Background: a strut braces a rover's front beam to its raked steering head, on the left side. The workshop makes one a year.

Positions from the middle of the beam's top face:
- The strut stands on the beam 104 mm to the left and 3 mm behind.
- The steering head is a steel tube of 34 mm diameter and 82 mm length. The centre of its lower end is 62 mm behind and 175 mm above; that of its upper end is 87 mm behind and 253 mm above.
- The head's front carries a grease nipple, 52 mm up from its lower end, which must stay free.

The strut may have to pass on a full wheel jolt of 570 N, upward from the beam. Gravel and rain reach it. Any closed hollow must be able to breathe during welding.

A straight strut would meet the head at about 22° to its axis, with a saddle some 51 mm long. I bend the leg instead. It rises squarely from the beam, leans inward and back, then turns at a knee to meet the head at 55°. The saddle shrinks to about 23 mm, on the side of the head and clear of the nipple.

The price is bending: the knee lies about 33 mm off the straight line between the ends. A 570 N jolt gives some 630 N along that line, so 21 N m at the knee. In 19 × 1.5 mm S235 tube that is about 70 MPa with the thrust included, under a third of yield.

Both bends have a 40 mm centreline radius, so one former makes them. A 34 mm hole saw notches the top. A 4 mm vent sits on the inner side, 15 mm above the foot. It doesn't drain the leg: its lower edge is 13 mm above the closed foot, so rain that got in would stand there and rust the tube. So I close the vent with neutral-cure silicone once the leg is welded in and painted; the acid-cure kind would attack the steel. The model below shows the leg as the welder gets it, with the vent open.

CAD program (build123d, mm):

```python
"""Left fork leg. The origin is the middle of the beam, 15 mm under its top face; x points left, and z runs up the steering axis, which leans back 18 degrees."""

from build123d import *

X, Y, Z = Vector(1, 0, 0), Vector(0, 1, 0), Vector(0, 0, 1)
ON_FLOOR = (Align.CENTER, Align.CENTER, Align.MIN)
VENT = 4  # lets the closed tube breathe while it is welded; sealed after painting
TYRE_R = 165
AXLE_Z = TYRE_R
LOW_TUBE = (30, 30, 2, 3)
LOW = LOW_TUBE[0]
RAKE = 18
RAKED = Pos(0, 0, AXLE_Z) * Rot(-RAKE, 0, 0)
HEAD_D = 34
FORK_D, FORK_WALL, FORK_R, FORK_FOOT, FORK_SHIN, FORK_KNEE, FORK_AIM = 19, 1.5, 40, (104, 3), 46, (66, -8, 230), 276


def axis_at(point, way, across=None):
    """A place whose z runs along way."""
    way = Vector(way)
    return Plane(Vector(point), x_dir=across or (Y if abs(way.X) > 0.9 else X), z_dir=way).location


def bore(point, way, d, depth):
    """Cuts a flat-ended hole from point along way in the piece being built."""
    with Locations(axis_at(point, way)):
        Cylinder(d / 2, depth, align=ON_FLOOR, mode=Mode.SUBTRACT)


def fork_line(side):
    """Corners of a fork leg in the head's frame, where z is the steering axis."""
    foot = Vector(side * FORK_FOOT[0], FORK_FOOT[1], AXLE_Z + LOW / 2)
    foot, shin = ((RAKED.inverse() * Pos(p)).position for p in (foot, foot + Z * FORK_SHIN))
    knee, aim = Vector(side * FORK_KNEE[0], *FORK_KNEE[1:]), Vector(0, 0, FORK_AIM)
    return [foot, shin, knee, aim + (knee - aim).normalized() * 10]


def fork_vent(side):
    """On the inner side of the shin."""
    foot, shin = fork_line(side)[:2]
    return foot + (shin - foot).normalized() * 15 - X * side * FORK_D / 2, X * side, VENT, FORK_WALL + 1


line = fork_line(1)
with BuildPart() as part:
    with BuildLine() as path:
        FilletPolyline(*line, radius=FORK_R)
    with BuildSketch(Plane(line[0], z_dir=line[1] - line[0])):
        Circle(FORK_D / 2)
        Circle(FORK_D / 2 - FORK_WALL, mode=Mode.SUBTRACT)
    sweep(path=path.wire())
    bore((0, 0, FORK_AIM + 20), -Z, HEAD_D, 60)
    bore(*fork_vent(1))

result = part.part
```
